In eight of a small motor's stator slots, two windings lie one above the other. This part keeps them apart; both are fed from 115 V mains, one of them through a capacitor.

The stack is 52 mm long. Distances are from the motor axis. The slot, already lined with 0.25 mm film, is 4.6 mm wide inside its liner at radius 29.3 and 3.9 mm at radius 26.6, narrowing toward the bore. The outer winding goes in first and ends at about radius 29.7; the inner one follows from the bore. Beyond the stack, a ring of film at radius 29.4 parts the end turns, starting 2 mm from each end face. No gap may be left lengthwise between that ring and this part. Everything is dipped in varnish and runs hot. 64,000 a year.

A flat strip would let a wire slip past its edges, so this is a channel. Its back lies across the slot at radius 29.3, and its legs run 2.7 mm toward the bore along the liner. Any path from one winding to the other must then go round a leg.

The material is polyester film, 0.35 mm thick, stiff enough to hold its shape while the second winding is drawn in. It is folded hot into a continuous channel and cut to length, which suits 64,000 simple pieces a year.

The legs lean in with the slot's walls, from 4.6 mm apart at the back to 3.9 mm at their edges, so they lie flat on the liner. The folds have an inside radius of 0.4 mm.

At 60 mm long it stands 4 mm out of each end of the stack and laps the end turns' film by 2 mm.

The model, in build123d:

```python
"""Slot separator. Parts the two windings where they share a slot."""

import math
from build123d import *

LAM_T = 0.5
LAM_COUNT = 104
STACK_L = LAM_T * LAM_COUNT
SLOTS = 24
TOOTH_W = 2.6
SLOT_PITCH = 360 / SLOTS
FILM_T = 0.25
WEDGE_T, LAP, FOLD_R = 0.35, 2.7, 0.4  # the channel's film, the length of its legs and the inside radius of its folds
LAYER_R = 29.55
COIL_CLEAR = 4
SEPARATOR_X = LAYER_R - FILM_T  # the channel's back, just inside the end turns' film, which it laps at both ends


def tan(degrees):
    return math.tan(math.radians(degrees))


def round_corners(points):
    """A closed outline of (x, y) or (x, y, corner radius) points."""
    with BuildSketch() as outline:
        with BuildLine():
            Polyline(*[p[:2] for p in points], close=True)
        make_face()
        for x, y, radius in (p for p in points if len(p) > 2):
            fillet(outline.vertices().sort_by_distance((x, y, 0))[0], radius)
    return outline.sketch


def slot_half_width(x, inset=0.0):
    """Half a slot's width at this distance from the axis; the teeth between the slots have parallel sides."""
    return x * tan(SLOT_PITCH / 2) - (TOOTH_W / 2 + inset) / math.cos(math.radians(SLOT_PITCH / 2))


def slot_band(start, end, inset, start_r=None, end_r=None):
    """The part of the slot on +X between two distances from the axis, this much narrower on each side; its corners may be round."""
    a, b = ([(x, side * slot_half_width(x, inset), *([r] if r else [])) for side in (-1, 1)] for x, r in ((start, start_r), (end, end_r)))
    return round_corners([*a, *reversed(b)] if end < start else [*reversed(a), *b])


back = SEPARATOR_X
way = -1
length = STACK_L + 2 * COIL_CLEAR

with BuildPart() as channel:
    with BuildSketch():
        add(slot_band(back, back + way * LAP, FILM_T, FOLD_R + WEDGE_T))
        add(slot_band(back + way * WEDGE_T, back + way * (LAP + WEDGE_T), FILM_T + WEDGE_T, FOLD_R), mode=Mode.SUBTRACT)
    extrude(amount=length)

result = channel.part
```
